- Closes the round opening on the outer side of an exoskeleton's knee drive, where the end of the joint's hub shows.
- Hub: a flat end with an M8 thread, 14 mm deep, on the joint's axis. Take this end face as the datum.
- Housing: its outer face lies 2 mm above the datum, with a 23 mm hole round the axis. It stands still while hub and cap swing through 110°.
- Clothing and hands brush past, so little may stand out.
- No load but its own tightening. It must come off with something found in any pocket.
- Wiped with disinfectant between patients.
- 120 a year.

Nothing loads this part, so cleaning and handling choose the material: 303 stainless needs no coating and turns easily.

The head is 22 mm across, which leaves 0.5 mm all round in the 23 mm hole and never rubs as the knee swings. It is 3.5 mm thick and stands 1.5 mm proud of the housing, with a chamfered rim that does not catch cloth. A slot 2 mm wide and 1.5 mm deep takes a coin.

Below the head, a 3 mm neck of 6.2 mm diameter gives the thread room to run out, and the head can seat flat on the hub. The shank is 11 mm long in all. It gets 8 mm of M8 thread and stops 3 mm short of the hole's full thread.

CAD program (CadQuery, mm):

```python
"""Pivot cap."""

import cadquery as cq

CAP_D, CAP_NECK, CAP_L = 22, 3, 11


def turned(profile):
    """A body of revolution about z from (diameter, z) corners."""
    points = [(d / 2, z) for d, z in profile]
    return cq.Workplane("XZ").polyline(points).close().revolve(360, (0, 0), (0, 1))


def shank_of(d, length):
    return [(d, 0.1 * d - length), (0.8 * d, -length), (0, -length)]


cap = turned([(0, 3.5), (CAP_D - 2, 3.5), (CAP_D, 2.5), (CAP_D, 0), (6.2, 0), (6.2, -CAP_NECK), (8, -CAP_NECK),
              *shank_of(8, CAP_L)])
slot = cq.Workplane("XY", origin=(0, 0, 2)).box(2 * CAP_D, 2, 2, centered=(True, True, False))

result = cap.cut(slot)
```
